One of two upright walls of a pool robot. It carries housings and decks, and stands on the floor. Datum: x aft from the main housing's axis, z up from the floor, in mm.
- Main housing: 200 tube at (0, 162). On a 216 circle round it, M4 screws at 15, -55, -90 and -125°, M5 rods at 220 and 340°.
- Battery: 80 tube at (198, 52), to be locked against turning.
- Water tunnel: 101.8 spigot at (176, 147).
- M5 screws, x/z: decks -150/106, -122/106, 234/106, 124/208, 205/208, -26/12, 39/12; camera arm -291/86, -236/86; cleats 283/222, 295/190.
- The fore deck rests on it at z 100, screwed down at x -212.
- 6 mm cables cross at 0/38, -63/53, 134/94.
- Tubes slide in endways.
- 300 N when set down on one side; chlorinated water.
- Two a year, alike.

The plate must locate two tubes and a tunnel in chlorinated water. I rout it from 12 mm polypropylene, which is slightly lighter than water and doesn't corrode. An M5 thread in the edge, for the fore deck, keeps 3.5 mm of plastic on each side.

The tube bores are 200.5 and 80.5 mm, so the tubes slide in with 0.5 mm of play. The main bore breaks out at the top and bow, leaving a saddle round about half the tube. A tapped hole from the lower edge takes a set screw that locks the battery tube.

Only 6 mm of web remains between the battery and tunnel bores, but the tube and the spigot fill both holes. Six windows let water through when the robot moves sideways. A shallow arch, 14 mm high, parts the lower edge into two feet. Inside corners are rounded for the cutter.

The part in CadQuery (millimetres):

```python
"""Side plate, drawn lying flat: x runs aft, y is the brief's z, up from the floor, and z goes through the sheet."""

import math
import cadquery as cq

PITCH = {2.5: 0.45, 3: 0.5, 4: 0.7, 5: 0.8, 8: 1, 12: 1.5, 16: 1.5, 20: 1.5}
CLEAR = {2.5: 2.7, 3: 3.4, 4: 4.5, 5: 5.5}
SHEET = 12
CORNER = 4  # inside corners left by the router
EDGE_THREAD = 15
DECK_Z, TOP_Z, BOTTOM_Z = 100, 202, 6  # undersides of the decks
PLATE_TOP, PLATE_WAIST, PLATE_BOW = 230, 116, -306
ARCH = (58, 176, 14)  # from, to, height
DECK_SCREWS = {"fore": (DECK_Z, (-150, -122)), "aft": (DECK_Z, (234,)), "top": (TOP_Z, (124, 205)), "bottom": (BOTTOM_Z, (-26, 39))}
EAR_SCREW_X = -212
CLEAT_SCREWS = [(283, 222), (295, 190)]
LINE_HOLES = [(0, 38), (-63, 53), (134, 94)]
LINE_HOLE_D = 8
WINDOWS = [
    [(-268, 72, 4), (-268, 61, 6), (-238, 35, 10), (-216, 35, 4), (-216, 72, 4)],
    [(-194, 70, 4), (-194, 33, 4), (-104, 19, 4), (-156, 69, 8)],
    [(214, 210, 6), (214, 193, 6), (265, 193, 6), (261, 210, 6)],
    [(226, 182, 5), (248, 141, 10), (314, 141, 6), (297, 182, 10)],
    [(251, 121, 4), (262, 84, 4), (328, 84, 4), (321, 121, 6)],
    [(266, 67, 8), (275, 28, 6), (335, 28, 10), (329, 67, 12)],
]
ARM_BOLTS = [(-291, 86), (-236, 86)]
CRADLE_PLAY = 0.5  # of the turned pressure tubes in the side plates, on the diameter
HULL_Z = 162
HULL_D = 200
FLANGE_PCD, FLANGE_ANGLES = 216, (15, -55, -90, -125)
ROD_ANGLES = (100, 220, 340)
CLAMP_H = 55
SWAY_X = 176
SWAY_Z = TOP_Z - CLAMP_H
TUNNEL_MOUTH = 102
BATTERY_X = 198
BATTERY_Z = 52
BATTERY_D = 80


def polar(r, angle):
    return r * math.cos(math.radians(angle)), r * math.sin(math.radians(angle))


def round_corner(body, x, y, r):
    corner = cq.selectors.NearestToPointSelector((x, y, SHEET / 2))
    return body.edges("|Z").edges(corner).fillet(r)


def outline(points):
    """A polygon, as thick as the sheet; a third number rounds that corner."""
    body = cq.Workplane("XY").polyline([p[:2] for p in points]).close().extrude(SHEET)
    for p in points:
        if len(p) > 2 and p[2]:
            body = round_corner(body, *p)
    return body


def core_depth(m, depth):
    """The tap drill goes on under the thread."""
    return round(depth + 1.5 * PITCH[m] + 0.3, 1)


FLANGE_HOLES, ROD_HOLES = ([polar(FLANGE_PCD / 2, a) for a in angles] for angles in (FLANGE_ANGLES, ROD_ANGLES))

start, end, rise = ARCH
plate = outline([(-259, 0, 3), (345, 0, 3), (346, 29, CORNER), (377, 29, 5), (355, 186, 40), (312, PLATE_TOP, 60), (0, PLATE_TOP),
                 (0, PLATE_WAIST), (-162, PLATE_WAIST, 6), (-172, DECK_Z, CORNER), (PLATE_BOW, DECK_Z, 3), (PLATE_BOW, 57, 12), (-290, 31, 6), (-260, 31, 6)])
plate = plate.cut(cq.Workplane("XY").center(0, HULL_Z).circle((HULL_D + CRADLE_PLAY) / 2).extrude(SHEET))
for horn in ((-HULL_D / 2, PLATE_WAIST), (HULL_D / 3, PLATE_TOP)):
    plate = round_corner(plate, *horn, 3)
radius = ((end - start) ** 2 / 4 + rise ** 2) / (2 * rise)
plate = plate.cut(cq.Workplane("XY").center((start + end) / 2, rise - radius).circle(radius).extrude(SHEET))
for window in WINDOWS:
    plate = plate.cut(outline(window))

plate = (
    plate.faces(">Z").workplane(origin=(0, 0, SHEET))
    .pushPoints([(SWAY_X, SWAY_Z)]).hole(TUNNEL_MOUTH)
    .pushPoints([(BATTERY_X, BATTERY_Z)]).hole(BATTERY_D + CRADLE_PLAY)
    .pushPoints(LINE_HOLES).hole(LINE_HOLE_D)
    .pushPoints([(x, z + SHEET / 2) for z, xs in DECK_SCREWS.values() for x in xs] + ARM_BOLTS + CLEAT_SCREWS).hole(CLEAR[5])
    .pushPoints([(x, HULL_Z + z) for x, z in FLANGE_HOLES]).hole(CLEAR[4])
    .pushPoints([(x, HULL_Z + z) for x, z in ROD_HOLES if z < 0]).hole(CLEAR[5])
)

# M5 thread down into the ear, and the key hole up into the battery bore
ear = cq.Workplane("XZ", origin=(EAR_SCREW_X, DECK_Z, SHEET / 2))
plate = plate.cut(ear.circle(5 / 2).extrude(EDGE_THREAD))
plate = plate.cut(ear.circle(round(5 - PITCH[5], 2) / 2).extrude(core_depth(5, EDGE_THREAD)))
key = cq.Workplane("XZ", origin=(BATTERY_X, 0, SHEET / 2))
plate = plate.cut(key.circle(5 / 2).extrude(-(BATTERY_Z - BATTERY_D / 2)))

result = plate
```
